- Purpose: keep the hum of a small air pump out of the plastic case of a bedside console, and hold the pump firmly during parcel transport.
- The pump weighs 110 g and is 65 mm long. From its port end it is 28 mm across for 32 mm, with two grooves 0.3 mm deep, and then 27.7 mm across.
- The first 6 mm at the port end, and the terminals at the far end, stay free.
- The case grips in round seats of 32.8 mm diameter: three ribs, 1.5 mm wide, centred 10, 32 and 56 mm from the port end, and a clamp from 9 to 47 mm.
- The motor runs warm for 80 minutes or more.
- 30,000 needed each year.

Between pump and seat there is (32.8 - 28)/2 = 2.4 mm all round. A soft layer that fills it under light squeeze both isolates and grips, with no metal or hard plastic path to the case.

The shape is a plain tube, so it is cut from EPDM hose and needs no mould. The hose is extruded to this size without fabric, at 40 Shore A. Common hose of 60 to 70 Shore A would be two to three times as stiff, and pass more of the hum to the case. EPDM stands the motor's warmth.

The bore is 27 mm, so the sleeve stretches onto the 28 mm pump and stays put during assembly. The outside is 33 mm. Once stretched, the 3 mm wall thins to 2.9 mm, and the seats squeeze it by about 17%. Over the slimmer motor the squeeze is about 13%, which still holds.

A length of 54 mm, starting 6 mm from the port end, covers the clamp and all three ribs. It stops 5 mm short of the motor's end and leaves the terminals free.

CAD program (FreeCAD, mm):

```python
"""Pump sleeve, along z; z = 0 is its end 6 mm from the pump's port end."""

import FreeCAD as App
import Part
from FreeCAD import Vector

SLEEVE_D = 33
SLEEVE_BORE = 27
SLEEVE_L = 54

sleeve = Part.makeCylinder(SLEEVE_D / 2, SLEEVE_L)
bore = Part.makeCylinder(SLEEVE_BORE / 2, SLEEVE_L)

result = sleeve.cut(bore)
Part.show(result)
```
